In a crawler's track tensioner a heavy coil spring surrounds a grease cylinder. At the rear end something must pass the spring's force to the cylinder: that is this part.

Everything shares one axis. The spring is 134 mm outside and 78 mm inside, with a ground end. The cylinder's barrel is 75 mm in diameter and ends at the rear in a collar of 88 mm, 10 mm long. The spring's end coil lies 18 mm ahead of the cylinder's rear face, and nothing may stand out behind that face. The frame leaves a clear circle of 148 mm there, but only 142 mm between the guide rails, through which the assembled tensioner is slid in from the front.

The force is 40.5 kN as fitted and 69 kN when a stone jams the track. At assembly this part and the spring are slid onto the cylinder from the front. Expect mud and some water. We need 400 a year.

The spring pushes on a wide circle and the collar resists on a narrow one, so this ring is twisted as well as pressed. S355 tube, turned from each side, is enough.

It is 134 mm across, to support the full width of the wire, and uses all 18 mm of length. A recess of 89 mm, 10 mm deep, takes in the collar, so the ring keeps its full thickness under most of the wire and still ends flush with the cylinder.

That leaves an 8 mm floor under the collar. At 69 kN it shears at 69,000 / (π × 89 × 8) = 31 MPa, and the collar presses on it with about 50 MPa. Twist adds more; I estimate 145 MPa at most, well below yield. The 75.5 mm bore slides over the barrel and centres the ring.

CAD program (CadQuery, mm):

```python
"""Spring seat. Z is the common axis and points to the rear: the spring bears at z = 0, and the cylinder's rear face is at z = 18."""

import cadquery as cq

SPRING_D = 134
SLEEVE_D = 75
SEAT_T = 18
CYLINDER_COLLAR = (88, 10)

bore, recess, floor = (SLEEVE_D + 0.5) / 2, (CYLINDER_COLLAR[0] + 1) / 2, SEAT_T - CYLINDER_COLLAR[1]

seat = (
    cq.Workplane("XZ")
    .moveTo(bore, 0)
    .lineTo(SPRING_D / 2 - 1, 0)
    .lineTo(SPRING_D / 2, 1)
    .lineTo(SPRING_D / 2, SEAT_T - 4)
    .lineTo(SPRING_D / 2 - 4, SEAT_T)
    .lineTo(recess + 1, SEAT_T)
    .lineTo(recess, SEAT_T - 1)
    .lineTo(recess, floor)
    .lineTo(bore + 1, floor)
    .lineTo(bore, floor - 1)
    .close()
    .revolve(360, (0, 0), (0, 1))
)

result = seat
```
